Gas pressure lifts this piston. After 3 mm of free travel it must pull a heavier displacer up by a post. Heights are from its lower face at rest, z = 0, on the displacer's flat lid.

- Post: 16 mm shank, 27 mm head with its underside at z = 8.
- Cylinder: 50 mm bore.
- A fixed stem, 29.9 mm across, enters from above and delivers the gas. At full lift its rubber stop comes within 9 mm of the piston's lower face.
- Outer seal: two slit rings 50/47 mm, 4 mm wide together, on a 43 × 2.5 O-ring. Inner seal: two rings 29.9/32.9 mm, also 4 mm, inside a 32 × 2.5 O-ring.
- A vent hole in the stem at z = 50.5 must open 3 mm before rest.
- Height: under 51.8 mm.
- A very small bleed must join the spaces inside and above.
- Dry helium, up to 14 bar across the seals, 144 double strokes a minute.
- Make 400 a year.

The cap is reversed 288 times a minute and may brush the bore, so it is light and hard: 6061-T6, turned and hard-anodised.

It is a cup, 49.8 mm outside and 30.2 mm inside, 50 mm high. The floor is 5 mm thick, because the post's head at 8 mm must leave 3 mm free. Four 3 mm holes take gas through the floor to the underside.

The inner seal is centred at z = 45.5, which puts its upper edge at 47.5, 3 mm below the stem's vent. Above it the bore opens to 30.8 mm, a 0.45 mm gap for the vented gas. The outer seal sits at z = 30. At the same height the two grooves would leave a 3 mm wall; staggered, each has 6.4 mm behind it. Both are 4.15 mm wide for 4 mm of rings.

The bleed is 0.4 mm. A 4 mm hole drilled from outside first leaves only about 1 mm for the fine drill.

CAD program (OpenSCAD, mm):

```openscad
// Slack cap.

$fn = 96;

RUN = 0.2;
EDGE = 0.5;
PISTON_BACKING = [43, 2.5];
ROD_BACKING = [32, 2.5];
BORE1 = 50;
STEM_D = 30;
POST_D = 16;
CAP_H = 50;
CAP_FLOOR = 5;
CAP_VENT = 3;
CAP_VENT_R = 13;
CAP_OUTER_SEAL = 30;
CAP_INNER_SEAL = 45.5;
CAP_MOUTH = 30.8;
BLEED_D = 0.4;
BLEED_WELL = [4, 7.5];
BLEED_ANGLE = 118;
BLEED_Z = 38;
SEAL_GROOVE = 4.15;

d = BORE1 - RUN;
inside = STEM_D + RUN;
eps = 0.01;


module rod(d, z0, z1) {
    translate([0, 0, z0]) cylinder(d = d, h = z1 - z0);
}

// Revolves an outline of [diameter, z].
module turned(points) {
    rotate_extrude() polygon([for (p = points) [p[0] / 2, p[1]]]);
}

module groove(d0, d1, middle, width) {
    z0 = middle - width / 2;
    z1 = middle + width / 2;
    turned([[d0, z0], [d1, z0], [d1, z1], [d0, z1]]);
}

module body() {
    turned([
        [0, 0], [d - 2 * EDGE, 0], [d, EDGE],
        [d, CAP_H - EDGE], [d - 2 * EDGE, CAP_H], [0, CAP_H]
    ]);
}

// The wider mouth, with its chamfered rim.
module mouth() {
    turned([
        [0, CAP_INNER_SEAL], [CAP_MOUTH, CAP_INNER_SEAL],
        [CAP_MOUTH, CAP_H - EDGE],
        [CAP_MOUTH + 2 * (EDGE + eps), CAP_H + eps], [0, CAP_H + eps]
    ]);
}

// A fine hole along -z and a well along +z, joined by a drill point.
module bleed() {
    point = (BLEED_WELL[0] - BLEED_D) / 2 / tan(BLEED_ANGLE / 2);
    turned([
        [0, -BLEED_WELL[1]], [BLEED_D, -BLEED_WELL[1]],
        [BLEED_D, -point], [BLEED_WELL[0], 0],
        [BLEED_WELL[0], BLEED_WELL[1] + eps], [0, BLEED_WELL[1] + eps]
    ]);
}


difference() {
    body();
    rod(inside, CAP_FLOOR, CAP_H + eps);
    rod(POST_D + EDGE, -eps, CAP_FLOOR + eps);
    mouth();
    groove(PISTON_BACKING[0], BORE1, CAP_OUTER_SEAL, SEAL_GROOVE);
    groove(STEM_D, ROD_BACKING[0] + 2 * ROD_BACKING[1], CAP_INNER_SEAL, SEAL_GROOVE);
    for (angle = [45 : 90 : 315])
        rotate([0, 0, angle]) translate([CAP_VENT_R, 0, 0])
            rod(CAP_VENT, -eps, CAP_FLOOR + eps);
    // a bleed past both seals joins the spaces inside and above
    translate([d / 2 - BLEED_WELL[1], 0, BLEED_Z]) rotate([0, 90, 0]) bleed();
}
```
